- Carries a sample injector's needle drive, needle seat, metering drive, valve and drip pan as one unit, which is built outside the instrument and then set in.
- Datum: x from the instrument's rear edge, y from its mid-plane, z from the case floor on which it lies.
- Case floor: 4 mm pins at (285, 14) and (275, 143); screw holes at (305, 20), (335, 20) and (270, 99). Keep clear of an air duct, 50 x 38 mm about (375, 21), and a screw head at (392, 148).
- Metering drive: rear face at x 245, axis at y 70, z 30; M3 threads at y 56, z 16 and y 84, z 44.
- Its motor: NEMA 17, face at x 245, axis at y 27, z 30, shaft to the rear; it must shift to tension a belt.
- Needle mast: flat foot, x 348 to 408, y 88 to 112, with M3 threads underneath at (367.5, 92) and (384.5, 92).
- M3 screws from above: seat (386, 50 and 70), valve (308, 112 and 144), valve motor (298, 110 and 146), pan (372, 141).
- Load: the needle presses down at (386, 60) with 46 N; the mast takes the reaction at y 99.
- 2,000 a year.

One piece should set all these positions, so I cut floor and upright from one 3 mm galvanised sheet and fold it once. Laser cutting needs no die at this volume.

The needle's load bends the floor between seat and mast: 46 N x 39 mm = 1,794 N mm over 57 mm of width, or 6 x 1,794 / (57 x 3²) = 21 MPa. That is low for this steel. The thickness also gives six turns of M3 thread, so the seven screws from above need no nuts.

The upright has a 23 mm opening for the metering drive's shaft and one of 24 mm for the motor. The motor's screw slots are 5 mm long for 3 mm screws, so it can shift to set the belt.

The mast is screwed from below. Those two holes are countersunk, because the bed lies flat on the case. A round hole and a slot fit the pins, so their spacing need not be exact. The outline steps back round the air duct and the screw head.

The model, in CadQuery:

```python
"""Sampling bed. x and y are the brief's; the case floor, the brief's z = 0, is at z = 153 here."""

import cadquery as cq

MID = 142
SAMPLER = MID
SHEET = 1
CASE_X = (5, 405)
CASE_Z = 10
FLOOR = CASE_Z + SHEET
CLEAR = 3.4
LOCATING_PIN = (4, 6)
DECK = SAMPLER + FLOOR
NEEDLE = (386, 60)
BED_PLATE = 3
BED = DECK + BED_PLATE
BLOCK_SCREWS, SEAT_SCREWS = [(367.5, 92), (384.5, 92)], [(NEEDLE[0], NEEDLE[1] + y) for y in (-10, 10)]
BED_SCREWS, BED_PINS = [(305, 20), (335, 20), (270, 99)], [(285, 14), (275, 143)]
SAMPLER_PAN_SCREWS = [(372, 141)]
METERING, METERING_MOTOR_Y = (337, 70, 183), 27
VALVE_FEET, VALVE_MOTOR_FEET = [(308, 112), (308, 144)], [(298, 110), (298, 146)]
DRIVE_END = -92

NEMA_17 = 31
UPRIGHT_X = METERING[0] + DRIVE_END
METERING_SCREWS = [(-14, -14), (14, 14)]
BED_TAPS = SEAT_SCREWS + VALVE_FEET + VALVE_MOTOR_FEET + SAMPLER_PAN_SCREWS

wall = (UPRIGHT_X - BED_PLATE, UPRIGHT_X)
top = METERING[2] + 23
inner, outer = BED_PLATE, 2 * BED_PLATE  # bend radii
pin_hole = LOCATING_PIN[0] + 0.1

upright_plane = cq.Workplane("YZ", origin=(wall[0], 0, 0))
deck_plane = cq.Workplane("XY", origin=(0, 0, DECK))
underside = cq.Workplane(cq.Plane(origin=(0, 0, DECK), xDir=(1, 0, 0), normal=(0, 0, -1)))

# The flat plate
plate = (
    deck_plane
    .polyline([(262, 4), (345, 4), (345, 44), (CASE_X[1], 44), (CASE_X[1], 143), (380, 143), (380, 153), (262, 153)])
    .close()
    .extrude(BED_PLATE)
)

# The folded upright, joined to the plate
bed = (
    cq.Workplane("XZ", origin=(0, 4, 0))
    .moveTo(wall[0], top)
    .lineTo(wall[0], DECK + outer)
    .tangentArcPoint((wall[0] + outer, DECK), relative=False)
    .lineTo(270, DECK)
    .lineTo(270, BED)
    .lineTo(wall[1] + inner, BED)
    .tangentArcPoint((wall[1], BED + inner), relative=False)
    .lineTo(wall[1], top)
    .close()
    .extrude(-(93 - 4))
    .union(plate)
)

# Metering drive and motor holes in the upright
bed = (
    bed.copyWorkplane(upright_plane)
    .pushPoints([METERING[1:]])
    .circle(23 / 2)
    .cutBlind(BED_PLATE)
    .pushPoints([(METERING_MOTOR_Y, METERING[2])])
    .circle(24 / 2)
    .cutBlind(BED_PLATE)
    .pushPoints([(METERING[1] + y, METERING[2] + z) for y, z in METERING_SCREWS])
    .circle(CLEAR / 2)
    .cutBlind(BED_PLATE)
    .center(METERING_MOTOR_Y, METERING[2])
    .rarray(NEMA_17, NEMA_17, 2, 2)
    .slot2D(CLEAR + 1.6, CLEAR)
    .cutBlind(BED_PLATE)
)

# Screw holes, tapped holes, and a hole and a slot for the two locating pins
bed = (
    bed.copyWorkplane(deck_plane)
    .pushPoints(BED_SCREWS)
    .circle(CLEAR / 2)
    .cutBlind(BED_PLATE)
    .pushPoints(BED_PINS[:1])
    .circle(pin_hole / 2)
    .cutBlind(BED_PLATE)
    .pushPoints(BED_PINS[1:])
    .slot2D(pin_hole + 1, pin_hole, 90)
    .cutBlind(BED_PLATE)
    .pushPoints(BED_TAPS)
    .circle(3 / 2)
    .cutBlind(BED_PLATE)
)

# Block screws, countersunk from below
result = (
    bed.copyWorkplane(underside)
    .pushPoints([(x, -y) for x, y in BLOCK_SCREWS])
    .cskHole(CLEAR, 6.8, 90, depth=BED_PLATE + 1)
)
```
